A roll stand has two upright steel plates, 180 mm wide and 40 mm thick, with their inner faces 220 mm apart. A roll carrier slides up and down between them. The plates are joined at foot and head, and this part joins them about a third of the way up.

- It passes through an opening in the carrier, 140 mm wide and 110 mm high. With the carrier in its middle position the opening is centred 800 mm above the floor; the carrier moves 30 mm up and down from there.
- The plates have clearance holes for M16 at 800 mm, 52 mm either side of the middle.
- If the work skids, it drags the carrier against one plate with up to 23 kN along the line. The part must share this with the other plate.
- It is lowered in from above together with the carrier, lying in the opening, and must come out with it for repairs. 80 a year.

Over the full stroke only 50 mm of the opening's height always stays free. A bar 40 mm high, centred at 800 mm, keeps 5 mm above and below at both ends. Its 136 mm width leaves 2 mm on each side.

The load is small for such a block. Half of 23 kN over 136 × 40 mm is about 2 MPa, so S235 does. I saw it from 140 × 40 flat bar, mill it to width and finish the ends square. The plates' foot already sets their distance, so a bar of the full 220 mm would have no play to go down between them or to come out again. I therefore finish it to 0.2 mm less than the gap measured between its stand's plates, which is 219.8 mm for a gap of 220; the bolts then draw each plate in by 0.1 mm. The ends stay unpainted, as a coat of 0.08 mm on each would take up most of the play.

The ends are tapped, two M16 each, 28 mm deep. There is no room for nuts inside the carrier, and bolts from outside let the bar be lifted out with the carrier. A 60 mm bolt through the 40 mm plate has 20 mm in the thread. The holes lie 16 mm from the bar's edges, which the plates' pattern dictates.

The part in CadQuery (millimetres):

```python
"""Stand tie. The origin is the bar's middle, 800 mm above the floor; z runs along the bar from plate to plate, and y points up."""

import cadquery as cq

STAND_GAP = 220
TIE_LENGTH = STAND_GAP - 0.2  # finished to the gap measured between its stand's plates, less this play; the ends stay unpainted
STAND_TIE = (136, 40)
STAND_BOLTS = 52

tie = cq.Workplane("XY").box(*STAND_TIE, TIE_LENGTH)
for end in ("<Z", ">Z"):
    tie = (
        tie.faces(end)
        .workplane(origin=(0, 0, 0))
        .pushPoints([(-STAND_BOLTS, 0), (STAND_BOLTS, 0)])
        .hole(16, 28)
    )

result = tie
```
